- Free-running end of a camera gimbal's tilt axis, at the tip of one yoke arm.
- Datum: where the tilt axis crosses the yoke tube's centre line; "inboard" is toward the camera.
- Yoke tube: 16 mm outside, at right angles to the tilt axis, ending 36 mm from it; bonded.
- Bearing 608 (8 × 22 × 7), its inboard face 3 mm inboard of the datum. It goes in from outboard.
- From inboard comes a 12 mm axle shank, which steps down to 8 mm at the bearing. An M8 thin nut, 13 across flats, is tightened outboard of it.
- The axle's flange, 40 mm across, turns 14 mm inboard of the datum.
- About 40 N across the axis, up to 60 N along it when the camera rolls.
- 50 a year, outdoors.

The loads are small; alignment and a firm bearing seat matter more. I mill it in one piece from 6061-T6 flat bar, so hub and tube socket stay square.

The hub is 34 mm across and 22 mm thick, which leaves 6 mm round the bearing and 3 mm to the turning flange. The seat is bored from outboard to 21.99 mm, a light press, and 14 mm deep. The bearing takes the inner 7 mm, and the nut sits sheltered in the rest. Behind it a lip with a 19 mm bore stops the outer ring and clears the 12 mm shank.

Toward outboard only the press would hold the ring, and that can't be trusted with the 60 N. A 608 may measure as little as 21.991 mm outside, which leaves 0.001 mm of grip, and 20 °C of warming opens the aluminium seat 0.005 mm more than the steel ring grows. So I also bond the outer ring in with bearing retaining compound, kept clear of the balls; over the ring's 480 mm² the 60 N is only 0.13 N/mm². A medium-strength grade is ample, and lets a worn bearing be pressed out from inboard.

A short neck, filleted into the hub, leads to a round sleeve of 21 mm. Its socket is 16.1 mm in bore and 22 mm deep, with 0.05 mm all round for adhesive, and its floor is where the tube ends.

CAD program (build123d, mm):

```python
"""Idler bracket. Seat for a 608 bearing."""

import math
from build123d import *

PLAY = 0.1
EDGE_BREAK = 0.5
YOKE_X = 155
YOKE_TUBE_D = 16
BRACKET, BRACKET_REACH, BRACKET_SOCKET, NECK, SLEEVE_OUT_D = 22, 58, 22, 5, 21
IDLER_D = 34
IDLER_RACE = 152
IDLER_SEAT_D = 22
IDLER_LIP_D = 19
IDLER_FIT = 0.01  # a light press; retaining compound holds the outer ring toward outboard
DOWN = (Align.CENTER, Align.CENTER, Align.MAX)
FLIP = Rot(180, 0, 0)


def rounded(corners):
    """A face from (x, y, radius) corners."""
    points, spans = [Vector(x, y) for x, y, _ in corners], []
    for k, here in enumerate(points):
        back, ahead = (points[k - 1] - here).normalized(), (points[(k + 1) % len(points)] - here).normalized()
        radius, half = corners[k][2], math.radians(back.get_angle(ahead)) / 2
        run = radius / math.tan(half)
        spans.append((here + back * run, here + (back + ahead).normalized() * (radius / math.sin(half) - radius), here + ahead * run))
    edges = []
    for (start, middle, end), following in zip(spans, spans[1:] + spans[:1]):
        if (end - start).length > 1e-6:
            edges.append(Edge.make_three_point_arc(start, middle, end))
        edges.append(Edge.make_line(end, following[0]))
    face = Face(Wire(edges))
    return face if face.normal_at().Z > 0 else -face


def oblong(x0, x1, y0, y1, radius=4):
    return rounded([(x0, y0, radius), (x1, y0, radius), (x1, y1, radius), (x0, y1, radius)])


def holes(plane, points, diameter, depth):
    """Holes into the piece being built, from a plane whose normal points out of it."""
    with Locations(plane), Locations(*points):
        Cylinder(diameter / 2, depth, align=DOWN, mode=Mode.SUBTRACT)


def bores(plane, points, diameter, depth, ends=1):
    """Holes that take a fit, with a lead-in at the mouth or at both ends."""
    holes(plane, points, diameter, depth)
    with Locations(plane), Locations(*points), Locations(*[Location(), Pos(0, 0, -depth) * FLIP][:ends]):
        Cone(diameter / 2, diameter / 2 + EDGE_BREAK, EDGE_BREAK, align=DOWN, mode=Mode.SUBTRACT)


def level(z, up=1):
    return Plane((0, 0, z), (1, 0, 0), (0, 0, up))


def yoke_arm(diameter, middle, front):
    """Gives the hub being built, of that diameter, a neck and a round sleeve for the yoke's tube toward +y."""
    r, half = diameter / 2, BRACKET / 2
    with BuildSketch(level(middle - half)) as plan:
        Circle(r)
        add(oblong(-half, half, 0, r + NECK, 0))
        fillet([v for v in plan.vertices() if abs(math.hypot(v.X, v.Y) - r) < 0.01 and v.Y > 1], 6.5)
        Circle(r - 1, mode=Mode.SUBTRACT)
    extrude(plan.sketch, amount=front - middle + half)
    mouth = Plane((0, BRACKET_REACH, middle), z_dir=(0, 1, 0))
    with Locations(mouth):
        Cylinder(SLEEVE_OUT_D / 2, BRACKET_REACH - r - NECK, align=DOWN)
    bores(mouth, [(0, 0)], YOKE_TUBE_D + PLAY, BRACKET_SOCKET)


with BuildPart() as eye:
    Cylinder(IDLER_D / 2, BRACKET)
    yoke_arm(IDLER_D, 0, BRACKET / 2)
    holes(level(BRACKET / 2), [(0, 0)], IDLER_LIP_D, BRACKET)
    bores(level(BRACKET / 2), [(0, 0)], IDLER_SEAT_D - IDLER_FIT, YOKE_X + BRACKET / 2 - IDLER_RACE)

result = eye.part
```
